The user turns this part by hand to choose how much of a freezer's cold air goes down to the food compartment. Datum: the front face of the freezer's rear panel, on the dial's axis. A spigot 7.8 mm across stands 2.6 mm forward there. A screw with a 12 mm washer holds the part on it, over a spring washer that needs 0.6 mm and gives the friction.

The panel is 2.5 mm thick. Two opposite quarter-ring windows, from 6.5 to 48.5 mm radius, let the part reach through; their straight edges limit the turn to 90 degrees. Behind lies the downward air duct, 99 mm wide, its rear wall 32.5 mm behind the datum. A boss of 8.5 mm runs along the axis there. The windows must not leak at any setting. Wet fingers, -18 °C. 100,000 a year.

Disc, handle and valve are one injection moulding in HIPS, so nothing can come loose inside the duct.

The disc is 106 mm across, which laps the windows by 4.5 mm at every angle and keeps the air in. It is 2 mm thick; on the 2.6 mm spigot that leaves the 0.6 mm for the spring washer. The 8.1 mm hole turns freely.

Two vanes, 2 mm thick, stand behind the disc and reach 31 mm back, 1.5 mm short of the duct's wall. They run from 7 to 47.5 mm radius, so they clear the boss and the windows' outer edge. Upright, they lie along the air stream. Turned level, they cover about three quarters of the duct. They meet the windows' edges at both ends of the turn.

In front, two ribs 10 mm high make the grip. The longer one, 38 mm, is the pointer.

CAD program (FreeCAD, mm):

```python
"""Air dial. Its two vanes stand in the downward air duct; turned level, they throttle the food compartment's air."""

import math

import FreeCAD as App
import Part
from FreeCAD import Vector

WALL, DRAFT, LEAST_DRAFT = 2.5, 1, 0.5
PLENUM = 30
DIAL_D = 106
DIAL_T = 2
VANE_R = (7, 47.5)
SPIGOT_D = 7.8


def drafted_bar(width, length, height, draft, base):
    """Bar centred on base that narrows away from it; a negative height points down."""
    h = abs(height)
    x, y = width / 2, length / 2
    inset = h * math.tan(math.radians(draft))
    bar = Part.makeWedge(
        -x, 0, -y, -y + inset, -x + inset,
        x, h, y, y - inset, x - inset,
    )
    # the wedge narrows along its own Y; stand it up or hang it down
    angle = 90 if height > 0 else -90
    bar.Placement = App.Placement(base, App.Rotation(Vector(1, 0, 0), angle))
    return bar


dial = Part.makeCylinder(DIAL_D / 2, DIAL_T).cut(
    Part.makeCylinder(SPIGOT_D / 2 + 0.15, DIAL_T)
)

bars = []

# pointer and grip
for length, y in ((38, 31), (28, -26)):
    bars.append(drafted_bar(2.4, length, 10, DRAFT, Vector(0, y, DIAL_T)))

# vanes
for s in (-1, 1):
    bars.append(
        drafted_bar(
            DIAL_T,
            VANE_R[1] - VANE_R[0],
            1.5 - WALL - PLENUM,
            LEAST_DRAFT,
            Vector(0, s * sum(VANE_R) / 2, 0),
        )
    )

result = dial.multiFuse(bars).removeSplitter()
Part.show(result)
```
